Over each shoulder of a lifting suit stands a guard hoop of stainless tube, 20 mm outside with a 1.2 mm wall. Each of its two ends needs a foot that joins it to a flat bar below. That bar is 8 mm thick and 40 mm wide, with a 9 mm hole under each tube end for an M8 screw from beneath. The foot has to close the tube's end and hold it square to the bar. It sees knocks and hand pulls of about 200 N along the tube, in dry halls. With two hoops on a suit, 40 feet are needed a year.

A thin tube can't hold an M8 thread, so the foot is a solid plug with a flange, turned from 6061 bar, then drilled and tapped from its flat face.

The spigot is 17.4 mm across and 25 mm long. In the 17.6 mm bore it leaves 0.1 mm all round for adhesive. The bond covers about 1,370 mm², so a 200 N pull puts only 0.15 MPa on it, and the thin tube needs neither a weld nor a cross hole.

The flange is 30 mm across and 5 mm thick. It covers the tube's cut end and stands the hoop square on the bar, with 5 mm to spare on either side.

The M8 thread is 16 mm deep. A 20 mm screw through the 8 mm bar fills 12 mm of it, and 4.7 mm of wall remains round it in the spigot.

The part in FreeCAD (millimetres):

```python
"""Loop foot. z = 0 is its flat face on the bar, and z runs up into the tube."""

import FreeCAD as App
import Part
from FreeCAD import Vector

PITCH = {3: 0.5, 4: 0.7, 5: 0.8, 6: 1, 8: 1.25}
EDGE = 0.4  # lead-in chamfer of turned pieces
LOOP_D = 20
LOOP_WALL = 1.2


def half_section(points):
    """A face in the XZ plane to revolve about Z, from (radius, z)."""
    corners = [Vector(r, 0, z) for r, z in points]
    return Part.Face(Part.makePolygon(corners + corners[:1]))


def tapped(size, depth):
    """The room of a blind tapped hole under z = 0: the thread, and the tap drill beyond it."""
    pitch = PITCH[size]
    core, floor = (size - pitch) / 2, depth + 2 * pitch
    profile = half_section([(0, 0), (size / 2, 0), (size / 2, -depth), (core, -depth), (core, -floor), (0, -floor - 0.6 * core)])
    return profile.revolve(Vector(0, 0, 0), Vector(0, 0, 1), 360)


flange_r, flange_t = 30 / 2, 5
spigot_r, top = (LOOP_D - 2 * LOOP_WALL - 0.2) / 2, 30

foot = half_section([
    (0, 0),
    (flange_r - EDGE, 0),
    (flange_r, EDGE),
    (flange_r, flange_t - EDGE),
    (flange_r - EDGE, flange_t),
    (spigot_r, flange_t),
    (spigot_r, top - EDGE),
    (spigot_r - EDGE, top),
    (0, top),
]).revolve(Vector(0, 0, 0), Vector(0, 0, 1), 360)

result = foot.cut(tapped(8, 16).rotated(Vector(0, 0, 0), Vector(1, 0, 0), 180))
Part.show(result)
```
